This part carries the spindle of a router and slides up and down with it. Heights count from the spindle's lower bolts, widths from the centre.

Front: the spindle's foot, 170 wide, from 25 below to 175 up, takes four M8 bolts 72 out, at 0 and 150. A chain bracket takes two M5, 18 out, at 279.
Back: four guide blocks, 60 out, at 100 and 255, behind 22 mm spacers that begin at 75. Each takes four M5 screws from the front, 36 apart in height and 32 across. The ball nut's housing takes four M6 from the front, 27 out, at 242 and 260.
Sides: a cover, 206 wide inside, takes M5 at 20 and 170.

Oil tubes, 4 mm, pass through 95 out at 132 and 223, and centrally at 278. An inductive switch needs a steel target on the back, 92 to the left as seen from the front, at 265.

The cutter pushes 317 N at 175 below the datum. Keep it light. 300 a year.

The slide should be light but stiff, so I mill it from 6061 tooling plate, 206 x 315 x 25. The width fills the cover, whose screws go into the plate's edges.

Below the lower blocks' spacers, 75 up, the plate bends under 317 N x 250 mm = 79 N m. Over 206 x 25 that is about 4 MPa, so stiffness sets the thickness and strength does not.

The spindle's foot lies on top of eight of the block screws. All sixteen are therefore counterbored 7.5 deep, and the four nut-housing screws 6.5, so that nothing stands proud of the front. The spindle and bracket threads go right through.

Five 7 mm holes pass the oil tubes. The switch cannot sense aluminium well, so an M8 thread at its place takes a steel screw, whose head is the target.

The part in CadQuery (millimetres):

```python
"""Z plate.

z counts from the floor: the brief's datum, the spindle's lower bolts, lies at z = 1085. The front faces -x, and y runs to the left as seen from the front.
"""

import cadquery as cq

SHEET = 1.9
CLEAR = {3: 3.4, 4: 4.5, 5: 5.5, 6: 6.6, 8: 9, 10: 11, 12: 13.5}
COUNTERBORE = {5: 10, 6: 11, 8: 15}
SIDES = (1, -1)  # left, right
Z_RISE = 75
RAIL_20 = dict(width=20, height=17.5, waist=14.6, screw=5, hole=6, head=9.5, sink=8.5, total=30, gap=4.6, block=44, long=77.5, steel=50.5, along=36, across=32, deep=6)
SEAT_T, BEDDING = 7, 3
OIL_HOLE_D = 7
BEAM_X = (-28, 112)
X_SEAT = BEAM_X[0] - BEDDING - SEAT_T
CARRIAGE_BACK = X_SEAT - RAIL_20["total"]
CARRIAGE_T = 20
CARRIAGE_HALF = 103
CARRIAGE_FACE = CARRIAGE_BACK - CARRIAGE_T
Z_SENSOR = (92, 1425)
HOOD_HALF = CARRIAGE_HALF + SHEET
Z_RAIL_Y = 60
Z_BLOCK_Z = (1185, 1340)
Z_BLOCK_TOP = CARRIAGE_FACE - RAIL_20["total"]
RISER_T, Z_PLATE_T, Z_PLATE_Z = 22, 25, (1060, 1375)
Z_PLATE_BACK = Z_BLOCK_TOP - RISER_T
Z_PLATE_FACE = Z_PLATE_BACK - Z_PLATE_T
NUT_FLANGE_T = 10
NUT_SEAT = 1358
SPINDLE_BOLTS = (72, (1085, 1235))
Z_OIL_Y = 95


def square(across, up=None):
    return [(i * across / 2, j * (up or across) / 2) for i in SIDES for j in SIDES]


# Places on the front, as seen from there: (-y, z)
FRONT = cq.Plane(origin=(Z_PLATE_FACE, 0, 0), xDir=(0, -1, 0), normal=(-1, 0, 0))
Z_OIL_HOLES = [(s * Z_OIL_Y, z + 32 * way) for s in SIDES for z, way in zip(Z_BLOCK_Z, SIDES)]
NUT_OIL_HOLE = (0, NUT_SEAT + NUT_FLANGE_T / 2)
Z_BLOCK_SCREWS = [
    (k * Z_RAIL_Y + dy, z + dz)
    for k in SIDES
    for z in Z_BLOCK_Z
    for dy, dz in square(RAIL_20["across"], RAIL_20["along"])
]
Z_BLOCK_SINK = CARRIAGE_FACE - RAIL_20["total"] - 39.5 - Z_PLATE_FACE
NUT_HOUSING_SCREWS = [(k * 27, NUT_SEAT - dz) for k in SIDES for dz in (13, 31)]
Z_TARGET = (-Z_SENSOR[0], Z_SENSOR[1] - Z_RISE)  # a steel screw head for the home switch, which would not see the aluminium
SPINDLE_SCREWS = [(k * SPINDLE_BOLTS[0], z) for k in SIDES for z in SPINDLE_BOLTS[1]]
Z_BRACKET_SCREWS = [(k * 18, Z_PLATE_Z[1] - 11) for k in SIDES]
HEAD_SCREWS = [(Z_PLATE_BACK - Z_PLATE_T / 2, z) for z in (1105, 1255)]

plate = (
    cq.Workplane(FRONT)
    .center(0, sum(Z_PLATE_Z) / 2)
    .rect(2 * CARRIAGE_HALF, Z_PLATE_Z[1] - Z_PLATE_Z[0])
    .extrude(-Z_PLATE_T)
)
plate = (
    cq.Workplane(FRONT)
    .add(plate)
    .pushPoints(Z_BLOCK_SCREWS)
    .cboreHole(CLEAR[5], COUNTERBORE[5], Z_BLOCK_SINK)
    .pushPoints(NUT_HOUSING_SCREWS)
    .cboreHole(CLEAR[6], COUNTERBORE[6], 6.5)
    .pushPoints([*SPINDLE_SCREWS, Z_TARGET])
    .hole(8)
    .pushPoints(Z_BRACKET_SCREWS)
    .hole(5)
    .pushPoints([*Z_OIL_HOLES, NUT_OIL_HOLE])
    .hole(OIL_HOLE_D)
)

head_holes = (
    cq.Workplane("XZ")
    .workplane(offset=HOOD_HALF)
    .pushPoints(HEAD_SCREWS)
    .circle(5 / 2)
    .extrude(-15)
)
result = plate.cut(head_holes).cut(head_holes.mirror("XZ"))
```
